- Holds a sensor board beside a tube in a motor's rear housing and guides the power leads past it.
- Datum: the housing's rear wall and the tube's axis.
- Tube: 34 mm outside; it slides in after the carrier is fitted. Housing bore: 49 mm. Resin fills the space from 43 mm onward.
- Board: 35 × 20 × 0.8 mm, on the left, inner face 18.4 mm from the axis, starting 5.5 mm from the wall. A 14 mm wide connector stands on its outer face.
- Three 2 mm and two 0.9 mm leads come along the top and leave upward by a 17 mm window centred 9 mm from the wall.
- The wall has an M2.5 hole 20.5 mm below the axis. An earth screw with its lug stands 3.5 mm high at the upper right, and twelve thin signal leads pass over the tube close to the wall.
- Up to 100 °C; 300 a year.

Saddle, slots, duct and ramp in one piece would need a costly mould for 300 a year, so I print it in PA12 powder.

The saddle has a 34.4 mm bore to slide over the tube. Its outermost parts lie on 48.4 mm, inside the housing's 49. It is 40.5 mm long and ends 2.5 mm before the resin.

Two rails hold the board by its long edges in a slot with 0.4 mm of play, and the slot's end sets its distance from the wall. The slot is open toward the resin, so the board is glued in against that end. The gap between the rails leaves the connector free.

On top, a duct 13 mm wide takes the five leads and ends in a ramp of 7.3 mm radius that turns them up to the window. The upper half starts 5.5 mm from the wall, which clears the earth screw and signal leads.

Below, a keel stands on the wall with a 3.5 mm foot for one M2.5 screw. A channel along the keel lets the key reach it.

The model, in build123d:

```python
"""Board carrier. A saddle on the tube, with two rails for the sensor board on its left (-x) side and the power leads' duct on top (+y); z = 0 stands on the rear wall."""

from build123d import *

SMALL_HOLE = 2.9
INNER_R = 20.5
BOARD_L, BOARD_W, BOARD_T, BOARD_Z = 35, 20, 0.8, 18.4
CARRIER_ID, CARRIER_WALL, CARRIER_D = 34.4, 2, 48.4
RAIL_IN, RAIL_OUT, RAIL_PLAY, RAIL_BACK = 9, 12.5, 0.2, 5.5
CARRIER_L = RAIL_BACK + BOARD_L
DUCT_W, DUCT_WALL, DUCT_BACK, RAMP_R, RAMP_AT = 13, 1.5, 8, 7.3, 16  # the power leads' duct ends in a ramp under the window
KEEL_W, KEEL_WAY, FOOT_T = 9, 4.8, 3.5  # the key reaches the carrier screw along the keel
UP = (Align.CENTER, Align.CENTER, Align.MIN)

floor = CARRIER_ID / 2 + CARRIER_WALL
with BuildPart() as carrier:
    with BuildSketch():
        Circle(floor)
        Rectangle(KEEL_W, CARRIER_D, align=(Align.CENTER, Align.MAX))
        Rectangle(CARRIER_D, 2 * RAIL_OUT, align=(Align.MAX, Align.CENTER))
        Circle(CARRIER_D / 2, mode=Mode.INTERSECT)
        Circle(CARRIER_ID / 2, mode=Mode.SUBTRACT)
        Rectangle(CARRIER_D, 2 * RAIL_IN, align=(Align.MAX, Align.CENTER), mode=Mode.SUBTRACT)
    extrude(amount=CARRIER_L)
    with BuildSketch(Plane.XY.offset(DUCT_BACK)):
        Rectangle(DUCT_W + 2 * DUCT_WALL, CARRIER_D, align=(Align.CENTER, Align.MIN))
        Circle(CARRIER_D / 2, mode=Mode.INTERSECT)
        Circle(CARRIER_ID / 2, mode=Mode.SUBTRACT)
    extrude(amount=CARRIER_L - DUCT_BACK)
    with BuildSketch(Plane.YZ), Locations((floor + RAMP_R, RAMP_AT)):
        Circle(RAMP_R)
        Rectangle(2 * RAMP_R, CARRIER_L, align=(Align.CENTER, Align.MIN))
    extrude(amount=DUCT_W / 2, both=True, mode=Mode.SUBTRACT)
    with Locations((-BOARD_Z - BOARD_T / 2, 0, RAIL_BACK)):  # the board stops on the end of its slot
        Box(BOARD_T + 2 * RAIL_PLAY, BOARD_W + 2 * RAIL_PLAY, BOARD_L, align=UP, mode=Mode.SUBTRACT)
    Box(CARRIER_D, CARRIER_D, RAIL_BACK, align=(Align.CENTER, Align.MIN, Align.MIN), mode=Mode.SUBTRACT)  # room for the earth screw and the signal leads
    with BuildSketch(Plane.XY.offset(FOOT_T)), Locations((0, -INNER_R)):
        Circle(KEEL_WAY / 2)
        Rectangle(KEEL_WAY, CARRIER_D, align=(Align.CENTER, Align.MAX))
    extrude(amount=CARRIER_L, mode=Mode.SUBTRACT)
    with Locations((0, -INNER_R, FOOT_T)):
        Hole(SMALL_HOLE / 2, FOOT_T)

result = carrier.part
```
